Design the base of the drum that stores a robot's mast; 30 a year. Heights are from the top edge of the tube it stands on (bore 117 mm, four M4 clearance holes at −7, 90° apart).

The drum's wall, 250 mm outside and 247 inside, rests at +2. Four posts stand at +4 on a 222 mm circle and take M4 screws from below. A thin ball bearing, 152.4 × 165.1 × 6.35 mm, has its lower face at 7.5. Its inner ring stays still and must not depend on a press fit. Screw heads hang 2.5 below its outer ring, which turns with a 199 mm pan. Inside the bearing turns a 134 mm plate, from +9 up, with two screw ends under it that reach down to +6, and a steel helix 86 mm across passes through the middle.

The mast can put 40 N·m on it. Rain comes in from above and must run out; the tube has a drain at its foot.

Everything here is round one axis, so it is turned from a 6061 ring, then drilled and tapped in a jig.

A 116.6 mm skirt, 14 deep, plugs into the tube; its 8.3 mm wall takes the radial M4 threads. The flange is 4 mm thick: a 250 mm rim carries the drum wall, and a 246.6 mm step centres it.

The bearing's inner ring slips on a 152.36 mm seat against a 156 mm shoulder at 7.5, which touches that ring only and leaves 1 mm under the turning screw heads. The seat ends 0.05 mm below the ring's top, so four M3 screws with washers clamp the ring whatever the temperature.

The 139 mm upper bore clears the turning plate by 2.5 mm, and its floor at +4 clears the screw ends by 2 mm. The 100 mm lower one passes the helix and lets rain from the middle down to the tube's drain. Four 5 mm drain holes lie between the posts, outside the pan.

CAD program (OpenSCAD, mm):

```openscad
// Drum floor. z = 0 is the tube's top edge; the constants ending in _Z are heights above the ground.

$fn = 96;
eps = 0.01;

PITCH = 0.5;  // M3
CLEAR = 4.5;  // M4
SLIP = 0.04;  // a pilot's clearance, taken off the shaft

PEDESTAL_D = 120;
PEDESTAL_T = 1.5;
DRUM_D = 250;
DRUM_Z = 312;
DRUM_T = 1.5;
PLUG_D = PEDESTAL_D - 2 * PEDESTAL_T - 0.4;
PLUG_H = 14;
PEDESTAL_SCREW_Z = DRUM_Z - 7;
PEDESTAL_SCREW_ANGLE = 10;
RACE_BORE = 152.4;
RACE_W = 6.35;
RACE_Z = 319.5;
RACE_PROUD = 0.05;
RACE_SCREW_OFF = 3;
RACE_THREAD = 6.2;
DRUM_SEAT_D = DRUM_D - 2 * DRUM_T - 0.4;
DRUM_FLOOR_T = 4;
RACE_SEAT_TOP = RACE_Z + RACE_W - RACE_PROUD - DRUM_Z;
EDGE = 0.3;
POSTS_D = 222;
DRAIN_D = 5;

// (radius, z), counterclockwise: up the outside, down the bore
DRUM_FLOOR = [
    [PLUG_D / 2, -PLUG_H],
    [PLUG_D / 2, 0],
    [DRUM_D / 2, 0],
    [DRUM_D / 2, 2],
    [DRUM_SEAT_D / 2, 2],
    [DRUM_SEAT_D / 2, DRUM_FLOOR_T],
    [156 / 2, DRUM_FLOOR_T],
    [156 / 2, RACE_Z - DRUM_Z],
    [(RACE_BORE - SLIP) / 2, RACE_Z - DRUM_Z],
    [(RACE_BORE - SLIP) / 2, RACE_SEAT_TOP],
    [139 / 2, RACE_SEAT_TOP],
    [139 / 2, DRUM_FLOOR_T],
    [100 / 2, DRUM_FLOOR_T],
    [100 / 2, -PLUG_H]
];

function unit(v) = v / norm(v);

// The profile with every outer corner chamfered.
function chamfered(points, edge) = let (n = len(points)) [
    for (k = [0 : n - 1])
        let (a = points[(k + n - 1) % n], b = points[k], c = points[(k + 1) % n])
        each cross(b - a, c - b) > 0
            ? [b + edge * unit(a - b), b + edge * unit(c - b)]
            : [b]
];

module circle_of(count, diameter, first = 0) {
    for (k = [0 : count - 1])
        rotate([0, 0, first + 360 * k / count])
            translate([diameter / 2, 0, 0])
                children();
}

// Plain hole through the floor.
module hole(diameter) {
    translate([0, 0, -1])
        cylinder(d = diameter, h = DRUM_FLOOR_T + 2);
}

// Blind thread down from z = 0, with the core hole running on.
module tapped(size, pitch, thread) {
    core_depth = thread + 2.5 * pitch;
    translate([0, 0, -thread])
        cylinder(d = size, h = thread + eps);
    translate([0, 0, -core_depth])
        cylinder(d = size - pitch, h = core_depth + eps);
}

difference() {
    rotate_extrude($fn = 360)
        polygon(chamfered(DRUM_FLOOR, EDGE));

    circle_of(4, POSTS_D, 45)
        hole(CLEAR);

    circle_of(4, POSTS_D)
        hole(DRAIN_D);

    circle_of(4, RACE_BORE - 2 * RACE_SCREW_OFF)
        translate([0, 0, RACE_SEAT_TOP])
            tapped(3, PITCH, RACE_THREAD);

    circle_of(4, PLUG_D, PEDESTAL_SCREW_ANGLE)
        translate([-10, 0, PEDESTAL_SCREW_Z - DRUM_Z])
            rotate([0, 90, 0])
                cylinder(r = 2, h = 11);
}
```
